The dark window over a desk robot's screen. People look at it from half a metre, and it meets the floor in a fall.

Datum: the head's upright axis and the nod axis.

- It continues the head's round face. Radius: 25.1 mm at height -1.5, 28.5 at 3.4, 30.3 at 14.5, 29.3 at 20.5, 24.2 at 32.
- It lies in a recess 1.3 deep. Half widths, seen from the front: 18.9 at height 4.3, 21.8 at 14.3, 20.2 at 20.2, 11.9 at 29.6; ends at -0.6 and 32.4.
- Inside the recess, a ledge 1.6 wide runs all round for support. It is white, like the head.
- The ledge is notched at the +x edge, 3.6 high about height 12.5, free back to 13.2 ahead of the axis.
- A cyan screen must show through; what lies beside it should not.
- No mark on the visible face or edge.
- 60,000 a year.

A clear, tough window that curves both ways points to polycarbonate, moulded in a polished tool and tinted in the resin. The smoke tint lets the bright screen through and hides what is dark behind it.

The visor is an even 1.3 mm thick, as deep as its recess, so it ends flush with the head but for the bond's thickness. Its outline stays 0.1 mm inside the recess. It is bonded to the ledge, and the tint has to hide the bond. It can't hide a white ledge alone: light crosses the tint twice, so one that passes 20% still returns up to 0.2 x 0.2 = 4%, a grey rim round the dark window. The bond is therefore a black adhesive film that covers the ledge. At 0.05 mm thick, it leaves the visor proud by about as much.

The gate is the awkward point, since face and edge are both seen. I add a tab 3 mm high behind the +x edge, at height 12.5. It passes through the ledge's notch and ends 17.8 mm ahead of the head's axis. The plastic enters at that end, so the mark is inside the head.

The part in OpenSCAD (millimetres):

```openscad
// Visor.

$fn = 180;

HEAD = [[0, -9.4], [6.5, -9], [12.5, -7.9], [19.5, -5.5], [25.1, -1.5], [28.5, 3.4], [30, 8.8], [30.3, 14.5], [29.3, 20.5], [27.2, 26.5],
        [24.2, 32], [20.3, 37], [15.3, 41.7], [8.7, 45.4], [0, 47]];
VISOR = [[0, 32.3], [6.1, 31.7], [11.8, 29.6], [16.7, 25.6], [20.1, 20.2], [21.7, 14.3], [21.3, 8.9], [18.8, 4.3], [14.3, 1.4], [8.1, -0.1], [0, -0.5]];
VISOR_T = 1.3;
// a tab behind the rim carries the gate mark, through a notch in the ledge
VISOR_TAB_X = 20.6;
VISOR_TAB_Z = 12.5;
VISOR_TAB_END = -17.8;
VISOR_TAB_W = 3;
STEPS = 6;  // segments between two points of a spline

// Slopes of a cubic spline at its points, by relaxation. Without end slopes (ways) the curve is closed.
function slopes(p, ways, m, rounds = 40) =
    rounds == 0 ? m :
    let (n = len(p))
    slopes(p, ways, [
        for (i = [0 : n - 1])
            !is_undef(ways) && i == 0 ? ways[0] :
            !is_undef(ways) && i == n - 1 ? ways[1] :
            let (a = (i + n - 1) % n, b = (i + 1) % n,
                 u = norm(p[i] - p[a]), v = norm(p[b] - p[i]))
            (3 * (v / u * (p[i] - p[a]) + u / v * (p[b] - p[i])) - v * m[a] - u * m[b]) / (2 * (u + v))
    ], rounds - 1);

// Points that lie to the left of a spline.
function inset(p, by = 0, ways = undef) =
    let (n = len(p),
         closed = is_undef(ways),
         m = slopes(p, ways, [for (q = p) [0, 0]]),
         last = closed ? n - 1 : n - 2)
    [
        for (i = [0 : last])
            let (j = (i + 1) % n, h = norm(p[j] - p[i]))
            for (k = [0 : !closed && i == last ? STEPS : STEPS - 1])
                let (t = k / STEPS, s = 1 - t,
                     at = (1 + 2 * t) * s * s * p[i] + t * s * s * h * m[i]
                        + t * t * (3 - 2 * t) * p[j] - t * t * s * h * m[j],
                     d = 6 * t * s / h * (p[j] - p[i]) + s * (1 - 3 * t) * m[i] + t * (3 * t - 2) * m[j])
                at + by / norm(d) * [-d[1], d[0]]
    ];

// A turned body's outline, depth under its skin.
function profile(outline, depth) = inset(outline, depth, [[1, 0], [-1, 0]]);

function reversed(list) = [for (i = [len(list) - 1 : -1 : 0]) list[i]];

// A box between two values on each axis.
module block(x, y, z) {
    translate([x[0], y[0], z[0]])
        cube([x[1] - x[0], y[1] - y[0], z[1] - z[0]]);
}

// A section turned through arc degrees, about the front.
module turned(arc) {
    rotate([0, 0, -90 - arc / 2])
        rotate_extrude(angle = arc)
            children();
}

module skin(outline, depth, arc = 180) {
    turned(arc)
        polygon(profile(outline, depth));
}

// The part of the body between two depths.
module layer(outline, outer, inner, arc = 180) {
    turned(arc)
        polygon(concat(profile(outline, outer), reversed(profile(outline, inner))));
}

// The visor's edge, drawn forward through the face.
module visor_outline() {
    n = len(VISOR);
    edge = concat([for (i = [0 : n - 2]) VISOR[i]],
                  [for (i = [n - 1 : -1 : 1]) [-VISOR[i][0], VISOR[i][1]]]);
    translate([0, -8, 0])
        rotate([90, 0, 0])
            linear_extrude(height = 30)
                polygon(inset(edge));
}

intersection() {
    union() {
        layer(HEAD, 0, VISOR_T, 170);
        intersection() {
            block([VISOR_TAB_X, 30], [-30, VISOR_TAB_END],
                  [VISOR_TAB_Z - VISOR_TAB_W / 2, VISOR_TAB_Z + VISOR_TAB_W / 2]);
            skin(HEAD, VISOR_T / 2);
        }
    }
    visor_outline();
}
```
